- Links a crank to the hind-leg lever on each side of a walking toy. 200,000 a year.
- Both pins are 6.4 mm across and parallel, 78 mm apart. x is measured along them from the toy's middle.
- Free width on the crank's pin: x 18.5 to 20.9. On the lever's pin: 18.4 to 21.0.
- The crank's disc fills x 15.5 to 18.5 and reaches up to 9.7 mm from its pin. Another lever's eye, 6.1 in radius, turns on the same pin from x 20.9 outward.
- Between the ends there is room from x 15.2 to 24.4.
- Push and pull: about 10 N in walking, 64 N when a child forces the leg; beyond that the leg lets go.
- 87 turns a minute, greased, in ordinary room air.

The 64 N push is the case that counts, because a long thin rod buckles before it crushes. Nylon runs well on greased pins and survives jerks, but room moisture brings its modulus down to about 1,200 MPa, so I size with that.

The pins leave room for a rod only 2.2 thick. At 7 wide it buckles in its own plane at π² x 1,200 x 64/78² = 125 N, about twice the load. Sideways, a plain 7 x 2.2 strip would go at 48 N even with both ends held square. So a rib 1.4 wide stands on each face, 2.6 high inside and 2.2 outside. The ribs begin 11 mm from each pin, which clears the crank's disc and the other lever's eye.

The eyes are 10.4 across with 6.6 bores, so the walls are 1.9. Each bore has a lead-in on one face. Both ends are alike and the same moulding serves left and right.

The part in CadQuery (millimetres):

```python
"""Side rod. Here x runs from the crank's pin to the lever's, and z points outward from the rod's inner face, 18.6 from the toy's middle."""

import math
import cadquery as cq

DRAFT = 0.6
FIT = 0.2
ROD_LONG = 78
ROD_WIDE = 7  # a forced hind leg clicks on before its rod buckles, in moist nylon too
CRANK_PIN_D = 6.4
ROD_X = (18.6, 20.8)


def rib(u0, u1, v0, v1, start, end):
    """A rib with its free edge at the start; it widens by the draft toward the end."""
    long, wide = u1 - u0, v1 - v0
    growth = 2 * abs(end - start) * math.tan(math.radians(DRAFT))
    return (
        cq.Workplane("XY", origin=((u0 + u1) / 2, (v0 + v1) / 2, start))
        .rect(long, wide)
        .workplane(offset=end - start)
        .rect(long + growth, wide + growth)
        .loft(ruled=True)
    )


thick = ROD_X[1] - ROD_X[0]
pins = [(0, 0), (ROD_LONG, 0)]

rod = cq.Workplane("XY").box(ROD_LONG, ROD_WIDE, thick, centered=(False, True, False))
rod = rod.union(cq.Workplane("XY").pushPoints(pins).circle(CRANK_PIN_D / 2 + 2).extrude(thick))

for start, end in ((-2.6, 0), (thick + 2.2, thick)):  # against buckling sideways
    rod = rod.union(rib(11, ROD_LONG - 11, -0.7, 0.7, start, end))

# The holes that run on the crank pins, with their lead-in at the inner face
rod = (
    rod.copyWorkplane(cq.Workplane("XY").workplane(invert=True))
    .pushPoints(pins)
    .cskHole(CRANK_PIN_D + FIT, CRANK_PIN_D + 2 * 0.4, 90)
)

result = rod
```
